- Front half of the case that holds an exoskeleton's lithium battery and main board behind the wearer's back.
- Datum: middle of the metal frame bar's length and width, 14.8 above its underside; x forward, y left, z up, in mm. The bar fills x ±8.5, z -14.8 to 18.9, and runs out through both ends.
- A back plate lies on the front. Its six M3 screws, undone at each belt change, sit in 4.5 mm sleeves that end at x = 8.5. At (y, z) = (±38, 16.15) and (±60, 16.15) they enter the bar; at (±60, 69) they enter this part. Each carries up to about 40 N.
- The cover meets it at x = -8.5, on a rim 196 long, z -18.5 to 78. Two 2.9 mm tapping screws at (±87, 69) leave the cover at x = -10.9.
- Board: seat at x = 2.2, 2.2 mm tapping screws at (±33, 46) and (±33, 70).
- Charge jack, M8: left end, x = 0, z = 54.
- Drizzle and sweat. 500 a year.

Lithium cells inside call for a flame-retardant grade, so I mould it in PC-ABS V0, with 1.6 mm walls and 1° of draft. The mould opens along x, and everything but the jack's hole is shaped that way; that 8.2 mm hole lies across the opening and is drilled afterwards.

The front wall lies directly on the bar, from x = 8.5 to 10.1. Its six 4.8 mm holes let the sleeves through to metal, so the screws don't squeeze plastic. The two upper screws are undone often, so they get brass inserts in 7.5 mm bosses. The cover's and board's screws cut their own threads in cored posts.

Notches in the end walls clear the bar by at most 0.45 mm above and below. A lip 1 mm high and 0.8 mm thick runs round the rim inside the cover, broken only at these notches, to shed rain at the seam.

CAD program (CadQuery, mm):

```python
"""Case base."""

import math
import cadquery as cq

SIDES = (-1, 1)
WALL = 1.6
DRAFT = 1
ROOT_R = 0.5
BOSS_D = 6
BOSS_PILOT = 2.3
ARM_T = 12
ARM_H = 25
FRAME_L, FRAME_PLAY, FRAME_WALL, FRAME_FLOOR, FRAME_SPINE = 296, 0.4, 1.8, 1.8, 5.5
LINER_T = 0.5
LINED, BORE_Z = LINER_T + FRAME_PLAY / 2, FRAME_PLAY / 2  # the bar's bore: its gap round the 12 x 25 arm inside, and the height of its middle
FRAME_X = ARM_T / 2 + LINED + FRAME_WALL
FRAME_LOW, FRAME_TOP = BORE_Z - ARM_H / 2 - LINED - FRAME_FLOOR, BORE_Z + ARM_H / 2 + LINED + FRAME_SPINE
SPINE_Z = FRAME_TOP - FRAME_SPINE / 2
LUMBAR_ROW, COVER_SCREW_Y, LID_SCREW_Z = (-60, -38, 38, 60), 87, 69
LUMBAR_INSERTS = [(y, LID_SCREW_Z) for y in LUMBAR_ROW[::3]]
LUMBAR_SCREWS = [(y, SPINE_Z) for y in LUMBAR_ROW] + LUMBAR_INSERTS
SLEEVE_HOLE = 4.8
INSERT = (4, 4)
CASE_L, CASE_LOW, CASE_TOP, CASE_EDGE, LID_X = 196, -18.5, 78, 3.5, -12.5
CASE_FRONT = FRAME_X + WALL
JACK_AT = (0, 54)
PANEL_HOLE = 8.2
MAIN_X = 2.2
MAIN_Z = 58
MAIN_SCREWS = [(x, y) for x in (-33, 33) for y in (-12, 12)]


def drafted(depth):
    return depth * math.tan(math.radians(DRAFT))


def across(x):
    """The plane at x on which sketches are drawn in y and z."""
    return cq.Workplane("YZ", origin=(x, 0, 0))


def cones(places, r1, r2, start, end):
    cone = cq.Solid.makeCone(r1, r2, end - start)
    return across(start).pushPoints(places).eachpoint(lambda loc: cone.moved(loc), True)


def post(places, d, tip, root):
    """Drafted bosses, d across at the tip."""
    return cones(places, d / 2, d / 2 + drafted(root - tip), tip, root)


def pilot(places, d, mouth, end):
    """Cored holes for tapping screws, d across a little way in, with half the usual draft."""
    return cones(places, d / 2 + 0.03, d / 2 + 0.03 - 0.55 * drafted(end - mouth), mouth, end)


def case_body(inset):
    """The case's base as a solid, so far inside its skin; it runs on past the seam."""
    seam, past, top_radius = -FRAME_X, 2.5 + inset, CASE_EDGE + 0.5
    back = seam - 9
    profile = cq.Workplane("XZ").polyline([
        (back, CASE_LOW + drafted(back - seam)),
        (CASE_FRONT, CASE_LOW + drafted(CASE_FRONT - seam)),
        (CASE_FRONT, CASE_TOP - drafted(CASE_FRONT - seam)),
        (back, CASE_TOP - drafted(back - seam)),
    ]).close()
    if inset:
        profile = profile.offset2D(-inset, "intersection")
    ends = (
        across(seam - past)
        .rect(CASE_L - 2 * inset + 2 * drafted(past), 3 * CASE_TOP)
        .extrude(40, taper=DRAFT)
    )
    return (
        profile.extrude(CASE_L, both=True)
        .edges("|Y and >X").fillet(top_radius - inset)
        .intersect(ends)
        .faces("<Y or >Y").edges("not <X").fillet(CASE_EDGE - inset)
    )


LID_SCREWS = [(side * COVER_SCREW_Y, LID_SCREW_Z) for side in SIDES]
BOARD_BOSSES = [(-x, MAIN_Z + y) for x, y in MAIN_SCREWS]


def frame_notch():
    return (
        across(-FRAME_X - 2)
        .center(0, (FRAME_LOW + FRAME_TOP) / 2)
        .rect(2 * FRAME_L, FRAME_TOP - FRAME_LOW + 0.9)
        .extrude(2 * FRAME_X + 2, taper=DRAFT)
    )


def case_lip():
    """The base's lip, which sheds rain at the seam"""
    inset = WALL / 2
    return (
        across(-FRAME_X)
        .center(0, (CASE_LOW + CASE_TOP) / 2)
        .rect(CASE_L - 2 * inset, CASE_TOP - CASE_LOW - 2 * inset)
        .extrude(-1)
        .edges("|X").fillet(CASE_EDGE - inset)
    )


def case_base_moulding():
    in_front_of_seam = across(-FRAME_X).rect(2 * CASE_L, 4 * CASE_TOP).extrude(40)
    base = (
        case_body(0)
        .intersect(in_front_of_seam)
        .union(case_lip())
        .cut(case_body(WALL))
        .cut(frame_notch())
    )
    # bosses, rounded at the root
    base = (
        base.union(post(LID_SCREWS, BOSS_D - 0.4, LID_X + WALL, FRAME_X))
        .union(post(BOARD_BOSSES, 4.6, MAIN_X, FRAME_X))
        .union(post(LUMBAR_INSERTS, 2 * INSERT[0] - 0.5, FRAME_X - INSERT[1], FRAME_X))
        .edges()
        .filter(lambda e: e.geomType() == "CIRCLE" and e.IsClosed() and abs(e.Center().x - FRAME_X) < 0.01)
        .fillet(ROOT_R)
    )
    # screw and insert holes
    return (
        base.cut(pilot(LID_SCREWS, BOSS_PILOT, LID_X + WALL, FRAME_X))
        .cut(pilot(BOARD_BOSSES, 1.75, MAIN_X, FRAME_X))
        .cut(across(FRAME_X).pushPoints(LUMBAR_INSERTS).circle(INSERT[0] / 2).extrude(-INSERT[1]))
        .cut(across(FRAME_X).pushPoints(LUMBAR_SCREWS).circle(SLEEVE_HOLE / 2).extrude(WALL))
    )


jack_hole = (
    cq.Workplane("XZ", origin=(JACK_AT[0], CASE_L / 2, JACK_AT[1]))
    .circle(PANEL_HOLE / 2)
    .extrude(2 * WALL, both=True)
)

result = case_base_moulding().cut(jack_hole)
```
